- Guides a flat belt, 25 mm wide and 1.5 thick, round a corner of a belt drive.
- Turns on two sealed 6001 bearings (12 × 28 × 8 mm) on a fixed 12 mm axle. A 14 mm sleeve separates their inner rings, so the outer faces of the pair are 30 mm apart.
- Belt speed up to 11 m/s. At the motor's peak torque the pulling side of the belt has at least 430 N, so 860 N or more on the pulley at half a turn of wrap.
- The belt must centre itself; side discs catch it only when slack.
- Guards leave 55 mm across for the pulley with its belt.
- Oil mist and dust. 400 a year.

At 11 m/s a small pulley spins fast: 38 mm across means about 5,500 r/min. Tread and bearing seats must therefore run true to each other. The pulley is turned from C45, with crown, bore and grooves cut in one chucking, then blackened.

The tread is 30 mm wide, 2.5 mm more than the belt on each side, and flush with the bearings' outer faces. Its middle stands 0.2 mm proud in radius, which draws the belt to the centre.

One bore of 27.99 mm runs right through, so both bearings press into the same cut. Two circlip grooves, 29.4 mm across, lie just inside the seats. The first bearing is pressed in until it meets its clip, the second, pushed on both rings, until it meets the sleeve; this sets the spacing without a turned shoulder. The grooves are 0.1 mm wider than the clips, so with both bearings hard on their clips the outer rings would be only 13.9 mm apart, and the 14 mm sleeve would load the balls sideways. About 4 mm of wall remains over the grooves.

The model, in FreeCAD:

```python
"""Guide pulley."""

import FreeCAD as App
import Part
from FreeCAD import Vector

BORE_CLIP_28 = (29.4, 1.2, -2.9, -4.8, 5.4)
SIDES = (-1, 1)
CROWN = 0.2
B6001 = (12, 28, 8, 17.1)
GUIDE_D = 38
GUIDE_W = 30
GUIDE_CLIPS = [GUIDE_W / 2 + s * (GUIDE_W / 2 - B6001[2] - BORE_CLIP_28[1] / 2) for s in SIDES]
Z = Vector(0, 0, 1)


def turned(edges):
    """Revolves a closed profile in the XZ plane about z."""
    return Part.Face(Part.Wire(edges)).revolve(Vector(0, 0, 0), Z, 360)


def bored(d, start, end, edge=0.5):
    """A bore along z with a lead-in at both mouths."""
    corners = [(0, start), (d / 2 + edge, start), (d / 2, start + edge), (d / 2, end - edge), (d / 2 + edge, end), (0, end)]
    points = [Vector(r, 0, z) for r, z in corners]
    return turned(Part.makePolygon(points + points[:1]).Edges)


def clip_groove(clip, middle):
    """Groove of a bore circlip."""
    return Part.makeCylinder(clip[0] / 2, clip[1] + 0.1, Vector(0, 0, middle - clip[1] / 2 - 0.05), Z)


def make_guide_pulley():
    """Crowned; a bearing 6001 is pressed in from each side, the first against its circlip, the second against the sleeve."""
    rim, low = GUIDE_D / 2, GUIDE_D / 2 - CROWN
    corners = [(low, 1), (low - 1, 0), (0, 0), (0, GUIDE_W), (low - 1, GUIDE_W), (low, GUIDE_W - 1)]
    points = [Vector(r, 0, z) for r, z in corners]
    crown = Part.Arc(points[-1], Vector(rim, 0, GUIDE_W / 2), points[0]).toShape()
    pulley = turned(Part.makePolygon(points).Edges + [crown])
    pulley = pulley.cut(bored(B6001[1] - 0.01, 0, GUIDE_W))
    for z in GUIDE_CLIPS:
        pulley = pulley.cut(clip_groove(BORE_CLIP_28, z))
    return pulley


result = make_guide_pulley()
Part.show(result)
```
